- Closes the free end of the link on which a folding laptop stand rests, on bedding, carpet or a table.
- Datum: the cap's centre, and the outer face of the neighbouring link's joint when folded; heights run outward.
- The link is 38 × 13.5 mm outside, before paint. Its bore, 35 × 11.3 mm, starts 20 mm from the centre, centred at height 7.65. A tab 8 mm wide is staked 1.8 mm into it, its tip 36.5 mm from the centre.
- The joint head at the link's other end touches the ground 19.5 mm below the link's centreline.
- Folded, the cap lies over a 20 mm push button on the same centre. The button's crown is at height -0.3 and must still be pressed 4.3 mm by a finger. The cap swings across that joint's face on the way.
- Load: up to 70 N on one end.
- Two per stand, 200,000 a year.

A plain plug would bury the button underneath when the stand is folded. The cap therefore has a hole right through, 23 mm wide outside and 22.5 mm inside, with a rounded outer rim for the finger.

Its round nose has the same 19.5 mm radius as the head at the link's other end, so the link stands level. The cap starts 0.8 mm above the neighbouring joint's face and is 13.7 mm thick. Both outer edges are rounded to 1.5 mm; the inner one lets it slide over that joint without catching.

I mould it in PA6-GF30, which stands knocks on hard floors. Between hole and rim the head would be about 8 mm solid. A ring groove 11 mm deep in the hidden inner face cuts this to walls of 2 to 3 mm.

The tang is 32 mm long and cored, with six crush ribs 0.15 mm proud of the bore and a window for the staked tab.

The model, in CadQuery:

```python
"""Foot cap. Folded, it slides over the neighbouring link's joint on its round inner edge, and the hole lets a finger reach the button.
z = 0 is the cap's inner face, 0.8 mm above the brief's datum; z runs outward."""

import math

import cadquery as cq

DRAFT, FINE_DRAFT = 1, 0.5  # the fine one on the tang's outside and its two long pockets
PLAY = 0.2
HUB_R, HUB_T, HUB_EDGE, SHOULDER = 19.5, 13.7, 1.5, 20  # the heads are flush with the coated links; their round edges slide past each other
BORE_W = 35
BORE_T = 11.3
TAB_END = 16.5
TAB_W = 8
TAB_SLIT = 0.2
TANG_L, TANG_WALL, TANG_R = 32, 2, 1.2
TANG_W, TANG_T = BORE_W - 2 * PLAY, BORE_T - 2 * PLAY
CRUSH, CRUSH_R, CRUSH_Y, CRUSH_LEAD = 0.15, 0.8, 15, 3  # six crush ribs stand proud of the bore, and take up the tube's tolerance
WINDOW_W = TAB_W + 1
FINGER_D = 23
TIP_R = 16.3
CUP_DEPTH = 11
WALL = 2


def tang_hollows():
    """Three pockets from the tang's tip; the outer two run on into the corners behind the shoulder."""
    tip = cq.Plane((SHOULDER + TANG_L, 0, HUB_T / 2), (0, 1, 0), (-1, 0, 0))
    wide, high = (TANG_W - WINDOW_W) / 2 - 2 * TANG_WALL, TANG_T - 2 * TANG_WALL
    y = (WINDOW_W + 2 * TANG_WALL + wide) / 2
    outer = cq.Sketch().rect(wide, high).vertices().fillet(1.5)
    middle = cq.Sketch().rect(WINDOW_W, high).vertices().fillet(1.5)
    hollows = (
        cq.Workplane(tip)
        .placeSketch(outer.moved(cq.Location((-y, 0, 0))), outer.moved(cq.Location((y, 0, 0))))
        .extrude(TANG_L + SHOULDER / 2 - 1, taper=FINE_DRAFT)
        .cut(cq.Workplane("XY").circle(TIP_R + PLAY + WALL).extrude(HUB_T))
    )
    return hollows.union(
        cq.Workplane(tip).placeSketch(middle).extrude(TANG_L - TAB_END - 2.5, taper=DRAFT)
    )


def link_end():
    """Round-nosed head with its tang along +x; its open side lies at z = 0."""
    root, sunk = SHOULDER - 1, 2 * (CRUSH_R - CRUSH)
    end = (
        cq.Workplane("XY")
        .moveTo(0, HUB_R)
        .threePointArc((-HUB_R, 0), (0, -HUB_R))
        .lineTo(SHOULDER, -HUB_R)
        .lineTo(SHOULDER, HUB_R)
        .close()
        .extrude(HUB_T, taper=DRAFT)
        .faces(">Z")
        .edges("not >X")
        .fillet(HUB_EDGE)
    )

    w, h = TANG_W / 2, TANG_T / 2
    top = w - h * math.tan(math.radians(FINE_DRAFT))
    profile = (
        cq.Sketch()
        .polygon([(-w, 0), (-top, -h), (top, -h), (w, 0), (top, h), (-top, h), (-w, 0)])
        .vertices(">Y or <Y")
        .fillet(TANG_R)
    )
    tang = (
        cq.Workplane("YZ", origin=(root, 0, HUB_T / 2))
        .placeSketch(profile)
        .extrude(TANG_L + 1)
        .faces(">X")
        .edges()
        .chamfer(0.6)
    )
    end = end.union(tang)

    y, z = (BORE_W - sunk) / 2, (BORE_T - sunk) / 2
    ribs = [(-y, 0), (y, 0), (-CRUSH_Y, -z), (-CRUSH_Y, z), (CRUSH_Y, -z), (CRUSH_Y, z)]
    for start, length, taper in ((0, TANG_L - CRUSH_LEAD, 0), (TANG_L - CRUSH_LEAD, CRUSH_LEAD, 10)):
        end = end.union(
            cq.Workplane("YZ", origin=(root + start, 0, HUB_T / 2))
            .pushPoints(ribs)
            .circle(CRUSH_R)
            .extrude(length, taper=taper)
        )

    window_l = TAB_END - 0.4
    window = (
        cq.Workplane("XY", origin=(SHOULDER + TAB_END + TAB_SLIT - window_l / 2, 0, HUB_T))
        .rect(window_l, WINDOW_W)
        .extrude(-HUB_T, taper=DRAFT)
    )
    return end.cut(window).cut(tang_hollows())


cap = link_end().faces("<Z").edges("not >X").fillet(HUB_EDGE)
finger_hole = cq.Workplane("XY", origin=(0, 0, HUB_T)).circle(FINGER_D / 2).extrude(-HUB_T, taper=DRAFT)
cap = (
    cap.cut(finger_hole)
    .faces(">Z")
    .edges(cq.selectors.RadiusNthSelector(0))
    .fillet(HUB_EDGE / 2)
)

# ring groove in the inner face, for even walls
groove_in, groove_out = FINGER_D / 2 + WALL, TIP_R + PLAY
lean = CUP_DEPTH * math.tan(math.radians(DRAFT))
groove = (
    cq.Workplane("XZ")
    .polyline([(groove_in, 0), (groove_out, 0), (groove_out - lean, CUP_DEPTH), (groove_in + lean, CUP_DEPTH)])
    .close()
    .revolve(360, (0, 0, 0), (0, 1, 0))
)

result = cap.cut(groove)
```
